The filter lids of our pool cleaner hinge under the fixed top panel, so that no hinge shows. We need the arm between panel and lid, two per lid, 80,000 a year. The origin is the hinge axis.

Panel: forks on both sides, 16.5 mm apart inside, each 3.1 mm thick, with notches for a 4 mm pin. The notches are open below; a steel keeper, screwed on from below, shuts the outer one of each pair and holds the pin in. The panel's edge carries a ledge whose outermost corner lies 22.3 mm from the axis, just below its level. Lid: two bosses for 3.5 mm tapping screws, faces down, 28 mm ahead of the axis, 13 mm below it and 12.5 mm to each side. A filter wall stands 36 mm ahead; a float's top is 34 mm below.

The lid opens by 113° and must then stay up when knocked. If the pump runs without a filter, suction pulls on each arm with about 40 N. Wet and chlorinated.

The arm has to swing round the panel's edge, so it becomes a swan neck: a bow about the hinge axis, between radii of 27.4 and 31.8 mm. That passes outside the ledge and inside the 34 mm to the float at every angle.

The neck is 16 mm wide and 4.4 mm thick. Suction bends it most at the lid's end, by 40 × 28 / 52 mm³ = 22 MPa, which glass-filled PBT takes easily. The 4 mm pin is moulded on, 26 mm long, and reaches through both forks. Slots open to the sides take the lid's screws.

To hold the lid up, a 1.1 mm finger inside the bow carries a nose whose tip runs at 21.4 mm. Near full opening it snaps over the ledge's corner, which lifts it by 0.9 mm. Over some 15 mm of finger that is about 0.7% strain.

It parts in its middle plane and needs no slides.

The model, in CadQuery:

```python
"""Hinge arm. A swan neck that swings round the top panel's edge; its origin is the hinge's axis. It is drawn with the lid's end turned up by 8 degrees from its place under the shut lid, so that its finger lies level. Wide open, the nose on its finger has snapped over the panel's ledge."""

import math
import cadquery as cq

CLEAR = {2.9: 3.3, 3: 3.4, 3.5: 3.9, 4: 4.5, 4.2: 4.6, 5: 5.5}
SIDES = (-1, 1)
HINGE_X = 27
HINGE_Z = 238
HINGE_PIN = 4
HINGE_W = 16
NECK_R, NECK_SWEEP, NECK_SCREW, NECK_Z = (27.4, 31.8), (-141, -28), (55, 12.5), 225  # the hinge's swan neck
DETENT_R = (24.2, 25.3)
DETENT_SWEEP = (-120, -76)
NOSE_R, NOSE_ANGLE, NOSE_W = 21.4, -116, 4


def tan(degrees):
    return math.tan(math.radians(degrees))


def polar(r, degrees):
    return r * math.cos(math.radians(degrees)), r * math.sin(math.radians(degrees))


ARM_TURN = sum(DETENT_SWEEP) / 2 + 90  # in the hinge arm's own frame its finger lies level

(r0, r1), (leg, end), (tip, root) = NECK_R, NECK_SWEEP, DETENT_SWEEP
x, z, reach = NECK_SCREW[0] - HINGE_X, NECK_Z - HINGE_Z, NECK_SCREW[1] + 4


def drafted(view, half_width):
    """A solid that shrinks from its middle toward both sides."""
    sections = [view(y, abs(y) * tan(0.55)) for y in (-half_width, 0, half_width)]
    return cq.Workplane(obj=cq.Solid.makeLoft(sections, ruled=True))


def neck(y, less):
    half, inner, outer = (r1 - r0) / 2 - less, r0 + less, r1 - less
    knee, heel = leg + math.degrees(math.asin(half / inner)), leg - math.degrees(math.asin(half / outer))
    view = (
        cq.Workplane("XZ", origin=(0, y, 0))
        .moveTo(*polar(half, leg + 270))
        .threePointArc(polar(half, leg + 180), polar(half, leg + 90))
        .lineTo(*polar(inner, knee))
        .threePointArc(polar(inner, (knee + end) / 2), polar(inner, end))
        .lineTo(*polar(outer, end))
        .threePointArc(polar(outer, (end + heel) / 2), polar(outer, heel))
        .close()
    )
    knee_x, knee_z = polar(inner, knee)
    corner = view.vertices(cq.selectors.NearestToPointSelector((knee_x, y, knee_z)))
    return view.val().fillet2D(1.5 + less, corner.vals())


def finger(y, less):
    turn = math.degrees(less / r0)
    inner, outer = DETENT_R[0] + less, DETENT_R[1] - less
    a, b, c = tip + turn, root + turn, root + 6 - turn
    return (
        cq.Workplane("XZ", origin=(0, y, 0))
        .moveTo(*polar(inner, a))
        .threePointArc(polar(inner, (a + c) / 2), polar(inner, c))
        .lineTo(*polar(r0 + 1, c))
        .threePointArc(polar(r0 + 1, (b + c) / 2), polar(r0 + 1, b))
        .lineTo(*polar(outer, b))
        .threePointArc(polar(outer, (a + b) / 2), polar(outer, a))
        .close()
        .val()
    )


def pad(y, less):
    return (
        cq.Workplane("XZ", origin=(x - 1.25, y, z - 1.25))
        .rect(11.5 - 2 * less, 2.74 - 2 * less)
        .val()
    )


nose_half = [(DETENT_R[0] + 0.5, 1.6), (NOSE_R + 1.4, 1.6), (NOSE_R, 0.2)]
nose = (
    cq.Workplane("XZ", origin=(0, NOSE_W / 2, 0))
    .polyline(nose_half + [(a, -b) for a, b in nose_half[::-1]])
    .close()
    .extrude(NOSE_W)
    .rotate((0, 0, 0), (0, 1, 0), -NOSE_ANGLE)
)
slot_start, slot_end = NECK_SCREW[1] - CLEAR[3.5] / 2, 25
slots = (
    cq.Workplane("XY", origin=(x, 0, z - 3))
    .pushPoints([(0, s * (slot_start + slot_end) / 2) for s in SIDES])
    .rect(CLEAR[3.5], slot_end - slot_start)
    .extrude(4)
    .edges("|Z")
    .fillet(1.9)
)
pin = (
    cq.Workplane("XZ", origin=(0, HINGE_W / 2 + 5, 0))
    .circle(HINGE_PIN / 2)
    .extrude(HINGE_W + 10)
)

result = (
    drafted(neck, HINGE_W / 2)
    .add(drafted(finger, HINGE_W / 2))
    .add(nose)
    .add(drafted(pad, reach))
    .combine()
    .union(pin)
    .cut(slots)
    .rotate((0, 0, 0), (0, 1, 0), ARM_TURN)
)
```
